In a 50 mm hard-anodised bore, this part turns air pressure into push and pull on a steel rod, 8 mm each way, up to 60 times a minute. Take the rod's shoulder as datum: ahead of it the rod is 25 mm across, and behind it stands an M20 x 1 thread 10.2 mm long. The front stop, a 37 mm boss, must be met 8.5 mm ahead of the shoulder at full stroke, and a flat rear stop 10.5 mm behind it at the other end. Air comes in beside each stop through the bore's wall. The part carries a 50 x 40 x 3.4 seal, a 25 x 2 O-ring on the rod, and a magnet ring 49 x 34.5 x 6.3 for outside switches. At 0.6 MPa it pushes with 1,178 N and pulls with 884 N. The yearly need is 1,000.

Everything here is round except two spanner holes, so the part is turned from 6061-T6 bar. Hard anodising lets its land run in the bore.

The two stops set the length at 19 mm. Raised 37 mm faces, 1 mm high in front and 0.6 mm behind, meet the stops and keep gaps through which air reaches the ring outside them. Outside the grooves the body is relieved to 48.5 mm; only the land between seal and magnet, 49.85 mm across, guides it in the bore.

A 25 mm socket, 8.5 mm deep, centres the piston on the rod and holds the O-ring. Its floor seats on the rod's shoulder, so the push goes through a flat face and the thread carries the pull. Two 5 mm holes in the rear face, 27.4 mm apart, take a pin spanner; they leave about 1 mm to the magnet's groove.

CAD program (build123d, mm):

```python
"""Piston, from the face of its front boss; z runs to the rear, and the rod's shoulder seats at z = 8.5."""

import math
from build123d import *

LEAD = 0.5  # lead-in chamfers
EDGE, HOLE_EDGE = 0.3, 0.2  # broken edges
DRILL_ANGLE = 140
BORE = 50
RING_DEPTH = 1.6
RING_WIDTH = 2.7
PISTON_L, PISTON_LAND_D, PISTON_RELIEF_D, BOSS_D = 19, 49.85, 48.5, 37
FRONT_BOSS, REAR_BOSS = 1, 0.6
SEAL_Z = 4
SEAL_SLOT = 4
SEAL_ID = 40
MAGNET_Z = 10
MAGNET_SLOT = 6.4
MAGNET_ID = 34.5
SOCKET_L, SOCKET_RING_Z = 8.5, 2.5
SPANNER_R, SPANNER_D, SPANNER_L = 13.7, 5, 6
ROD_D = 25
THREAD_D = 20


def polar(r, angle, z=0):
    return (r * math.cos(math.radians(angle)), r * math.sin(math.radians(angle)), z)


def facing(r, angles, z, up=1):
    """Places on a circle, on a face that looks up or down."""
    return [Location(Plane(polar(r, a, z), z_dir=(0, 0, up))) for a in angles]


def half_section(points):
    """A face in the XZ plane through (diameter, z) points."""
    with BuildSketch(Plane.XZ) as section:
        Polygon(*[(d / 2, z) for d, z in points], align=None)
    return section.sketch


def groove(mouth_d, floor_d, z, width):
    return half_section([(mouth_d, z), (floor_d, z), (floor_d, z + width), (mouth_d, z + width)])


def drill_point(d):
    return d / 2 / math.tan(math.radians(DRILL_ANGLE / 2))


def drilled(d, depth, size=0, size_depth=0):
    """A chamfered hole down from z = 0, tapped or reamed to a larger size over part of its depth."""
    top = size or d
    step = [(size, -size_depth), (d, -size_depth)] if size else []
    return Solid.revolve(half_section([(0, 0), (top + 2 * HOLE_EDGE, 0), (top, -HOLE_EDGE), *step, (d, -depth), (0, -depth - drill_point(d))]).face(), 360, Axis.Z)


PISTON_FRONT = [(BOSS_D, 0), (BOSS_D, FRONT_BOSS), (PISTON_RELIEF_D - 2 * LEAD, FRONT_BOSS), (PISTON_RELIEF_D, FRONT_BOSS + LEAD), (PISTON_RELIEF_D, SEAL_Z + 1), (PISTON_LAND_D, SEAL_Z + 2)]
PISTON_REAR = [(BOSS_D, PISTON_L), (BOSS_D, PISTON_L - REAR_BOSS), (PISTON_RELIEF_D - 2 * EDGE, PISTON_L - REAR_BOSS), (PISTON_RELIEF_D, PISTON_L - REAR_BOSS - EDGE), (PISTON_RELIEF_D, MAGNET_Z + MAGNET_SLOT - 1)]
PISTON_SOCKET = [(ROD_D + 2 * LEAD, 0), (ROD_D, LEAD), (ROD_D, SOCKET_L), (THREAD_D + 2 * EDGE, SOCKET_L)]

thread = [(THREAD_D + 2 * EDGE, PISTON_L), (THREAD_D, PISTON_L - EDGE), (THREAD_D, SOCKET_L + EDGE)]
with BuildPart() as piston:
    revolve(half_section([*PISTON_FRONT, (PISTON_LAND_D, MAGNET_Z + 1), *PISTON_REAR[::-1], *thread, *PISTON_SOCKET[::-1]]), Axis.Z)
    revolve(groove(BORE, SEAL_ID, SEAL_Z, SEAL_SLOT), Axis.Z, mode=Mode.SUBTRACT)
    revolve(groove(BORE, MAGNET_ID, MAGNET_Z, MAGNET_SLOT), Axis.Z, mode=Mode.SUBTRACT)
    revolve(groove(THREAD_D, ROD_D + 2 * RING_DEPTH, SOCKET_RING_Z, RING_WIDTH), Axis.Z, mode=Mode.SUBTRACT)
    with Locations(*facing(SPANNER_R, (0, 180), PISTON_L)):
        add(drilled(SPANNER_D, SPANNER_L), mode=Mode.SUBTRACT)

result = piston.part
```
